- Body-side half of the fold in a drone's arm. A sleeve locks the fold for flight.
- Datum: the face where both halves meet, on the arm's axis.
- Behind: tube, 41.275 mm outside, 1 mm wall, starting 32 mm back; joined for good.
- Other half: 45 mm round, with a tongue 11.9 mm thick. It swings 130 degrees on a 5 x 20 mm pin, 5 mm behind the face and 16.5 mm beside the axis. The tongue's flat, 5 mm from the pin, needs a stop there.
- Sleeve: bore 45.15 mm; M48 x 2 thread, 21 to 32 mm back when locked. Unscrewed, it slides off forward.
- Cable bush: 26.9 mm outside, 10 mm long, 2.5 mm off axis, away from the pin.
- Load: 142 N upward, 417.5 mm beyond the face.
- Outdoors, grit. 1200 a year.

Most of this part is round about the arm's axis, so it is turned from 7075 and then milled for the fold. Anodising helps to protect the thread and faces from grit.

The front body is 45 mm and guides the sleeve. The M48 thread stands behind it on a larger diameter, so the sleeve's thread passes over the body once undone. A 4 mm relief lets the threading tool run out.

At the rear a 39.2 mm spigot, 32 mm long, is bonded into the tube with a rivet as a second hold. It is the weakest section: 142 N x 0.45 m = 64 N m over 1978 mm³ is 32 MPa.

A 12 mm slot takes the tongue. Its floor is slanted so that the tongue's flat lands on it at 130 degrees. The corner beside the pin is rounded to 5 mm about the pin, so the other half rolls round it. The pin slips into a 5.03 mm blind seat, with a smaller hole behind it for a punch.

The 27 mm cable bore is offset with its bush, clear of the pin.

The model, in OpenSCAD:

```openscad
// Hinge fork.

$fn = 96;
eps = 0.01;

LEAD_IN = 0.5;
ROOT_TUBE_D = 41.275;
TUBE_WALL = 1;
FOLD = 130;
HINGE_D = 45;
HINGE_BORE = 27;
PIN_Y = 16.5;
KNUCKLE_R = 5;
// the lead's bore lies off the axis, clear of the knuckle
HINGE_BORE_Y = -2.5;
HINGE_MOUTH = 1;
// the pin slips in and is bonded, so that the knuckles carry no hoop stress
PIN_SEAT = 5.03;
PIN_FLOOR = -10.5;
PIN_SPOT = 6.35;
PIN_SPOT_Z = 10.2;
SLOT_W = 12;
LOCK_D = 48;
FORK_BODY = 18;
FORK_RELIEF = 4.15;
RELIEF_D = 42.6;
FORK_L = 32;
FORK_WEB = 14;
SPIGOT_L = 32;
SPIGOT_WALL = 1.9;
BOND = 0.05;
RIVET_HOLE = 3.3;

PIN_AT = [-KNUCKLE_R, PIN_Y];
FLAT_Y = PIN_Y + KNUCKLE_R;

// A point of the fork's slanted slot floor, on which the tongue's flat stops when the arm is folded.
function slot_floor(y) =
    [PIN_AT.x - (KNUCKLE_R - (y - PIN_Y) * cos(FOLD)) / sin(FOLD), y];

function spigot_r(tube) = tube / 2 - TUBE_WALL - BOND;

r = HINGE_D / 2;
spigot = spigot_r(ROOT_TUBE_D);
end = -FORK_L - SPIGOT_L;
thread = -FORK_BODY - FORK_RELIEF;

// A rod along z, from z0 out through the top.
module upright(at, d, z0) {
    translate([at.x, at.y, z0])
        cylinder(d = d, h = LOCK_D - z0);
}

// The turned blank, its profile drawn as [radius, x].
module body() {
    rotate([0, 90, 0])
        rotate_extrude()
            polygon([
                [0, 0],
                [r - LEAD_IN, 0],
                [r, -LEAD_IN],
                [r, -FORK_BODY],
                [RELIEF_D / 2, -FORK_BODY],
                [RELIEF_D / 2, thread],
                [r, thread],
                [LOCK_D / 2, thread - LOCK_D / 2 + r],
                [LOCK_D / 2, -FORK_L],
                [spigot, -FORK_L],
                [spigot, end + LEAD_IN],
                [spigot - LEAD_IN, end],
                [spigot - SPIGOT_WALL, end],
                [spigot - SPIGOT_WALL, -FORK_WEB],
                [0, -FORK_WEB]
            ]);
}

// The lead's bore with its chamfered mouth.
module hinge_bore() {
    translate([0, HINGE_BORE_Y, 0])
        rotate([0, 90, 0]) {
            translate([0, 0, -FORK_WEB - eps])
                cylinder(d = HINGE_BORE, h = FORK_WEB + 2 * eps);
            translate([0, 0, -HINGE_MOUTH])
                cylinder(r1 = HINGE_BORE / 2, r2 = HINGE_BORE / 2 + HINGE_MOUTH + eps,
                         h = HINGE_MOUTH + eps);
        }
}

module corner() {
    linear_extrude(2 * r, center = true)
        polygon(concat(
            [for (a = [0 : 3.75 : 90]) PIN_AT + KNUCKLE_R * [cos(a), sin(a)]],
            [[-FORK_BODY - 1, FLAT_Y], [-FORK_BODY - 1, 30], [5, 30], [5, PIN_Y]]
        ));
}

module slot() {
    linear_extrude(SLOT_W, center = true)
        polygon([slot_floor(0), [5, 30], slot_floor(30)]);
}

// The pin's seat, with the drill's point at its floor.
module pin_seat() {
    translate([PIN_AT.x, PIN_AT.y, PIN_FLOOR])
        rotate_extrude()
            polygon([
                [0, -PIN_SEAT / 2 * tan(20)],
                [PIN_SEAT / 2, 0],
                [PIN_SEAT / 2, LOCK_D],
                [0, LOCK_D]
            ]);
}

difference() {
    body();
    hinge_bore();
    corner();  // the other half rolls round this corner
    slot();
    upright(PIN_AT, RIVET_HOLE, -r);  // a punch's way in
    pin_seat();
    upright(PIN_AT, PIN_SPOT, PIN_SPOT_Z);  // a spot face
    upright([end + SPIGOT_L / 2, 0], RIVET_HOLE, 0);
}
```
